We need the partition that closes the top of a kerosene lantern's tank and keeps fuel out of the air room under the dome. Heights are from the floor, positions from the lantern's axis. The tank wall has a 106.3 mm bore, its bottom is at 5 mm, and the dome slopes inward from 37 mm; at least 240 ml must fit below the partition. Two air ports in the dome reach down to 42 mm and feed a central 41 mm opening at 53.5 mm. The burner's cup, 23.7 mm in diameter with ribs to 24.08, pushes in on the axis down to 38.7 mm and pulls out by hand. A filler stem, 14.6 mm in diameter and leaning out 35 degrees, crosses height 37.5 at 38.6 mm from the axis. Its spill edge is at 48 mm, and an overfilled tank must spill there. The leak test puts 20 kPa underneath, with the burner opening plugged. 500,000 a year.

Everything here has to seal, so I draw the partition as one piece of 0.35 mm DC01 steel, tinned for soldering. The floor sits at 37.7 mm. That leaves about 297 ml below it and 4 mm up to the lower edge of the air ports.

The burner's socket is drawn up from the same sheet and its end trimmed off, so there is no joint at its root. Its bore is 24 mm, which the burner's ribs grip lightly. It rises to 52.5 mm, over 4 mm above the filler's spill edge, so excess fuel runs out at the filler first.

The skirt is 106.2 mm across, leaving 0.05 mm a side for solder, and its rounded shoulder stops under the dome. At 20 kPa the lift is 0.02 x π x 53.1² = 177 N. Spread over about 1,200 mm² of soldered lap, that is 0.15 MPa.

The slanting stem needs an oval hole, 14.8 x 18.4 mm, pierced after drawing.

CAD program (FreeCAD, mm):

```python
"""Deck."""

import FreeCAD as App
import Part
from FreeCAD import Vector
from math import copysign, cos, radians, sin, tan

T = 0.35  # sheet
SOLDER = 0.05
PLAY = 0.1
TANK_R = 53.5
LAYER = T + SOLDER
DECK_Z, DECK_R, SOCKET_R, SOCKET_TOP = 37.7, TANK_R - LAYER, 12, 52.5  # pushed home, its shoulder stops under the dome
DECK = [(SOCKET_R + T, SOCKET_TOP), (SOCKET_R + T, 41.5, 2), (24, DECK_Z, 10), (DECK_R, DECK_Z, 1.5), (DECK_R, 32.5)]
FILLER_AT = (0, 43.3, 44.3)
FILLER_LEAN = 35
STEM_R = 7.3
STEM_Y = FILLER_AT[1] - (FILLER_AT[2] - DECK_Z + T / 2) * tan(radians(FILLER_LEAN))  # where the stem crosses the deck
STEM_HOLE = (STEM_R + PLAY, (STEM_R + PLAY) / cos(radians(FILLER_LEAN)) + T / 2)


def beside(profile, by):
    """The profile that runs parallel to this one, `by` to its right."""
    ways = [(Vector(*b[:2]) - Vector(*a[:2])).normalize() for a, b in zip(profile, profile[1:])]
    result = []
    for (u, v, *radius), a, b in zip(profile, [ways[0], *ways], [*ways, ways[-1]]):
        shift = (a + b).cross(Vector(0, 0, 1)) * (by / (1 + a.dot(b)))
        result.append((u + shift.x, v + shift.y, *(r + by * copysign(1, a.cross(b).z) for r in radius)))
    return result


def outline(points):
    """A polygon with its corners rounded."""
    corners = [Vector(p[0], 0, p[1]) for p in points]
    bends = []
    for (u, v, *radius), last, corner, following in zip(points, corners[-1:] + corners, corners, corners[1:] + corners[:1]):
        if radius:
            r = radius[0]
            back = (last - corner).normalize()
            ahead = (following - corner).normalize()
            half = back.getAngle(ahead) / 2
            inward = (back + ahead).normalize()
            reach = r / tan(half)
            bends.append([corner + back * reach, corner + inward * (r / sin(half) - r), corner + ahead * reach])
        else:
            bends.append([corner])
    edges = []
    for bend, following in zip(bends, bends[1:] + bends[:1]):
        if len(bend) == 3:
            edges.append(Part.Arc(*bend).toShape())
        edges.append(Part.LineSegment(bend[-1], following[0]).toShape())
    return Part.Face(Part.Wire(edges))


def wall(profile, thickness=T):
    """The section of a sheet that follows a profile."""
    return outline(profile + beside(profile, thickness)[::-1])


def shell(profile, thickness=T):
    """A round pressing."""
    return wall(profile, thickness).revolve(Vector(0, 0, 0), Vector(0, 0, 1), 360)


stem_at = Vector(0, STEM_Y, DECK_Z)
stem_ellipse = Part.Ellipse(stem_at + Vector(0, STEM_HOLE[1], 0), stem_at + Vector(STEM_HOLE[0], 0, 0), stem_at)
stem_hole = Part.Face(Part.Wire([stem_ellipse.toShape()])).extrude(Vector(0, 0, -T))
deck = shell(DECK).cut(stem_hole)

result = deck
Part.show(result)
```
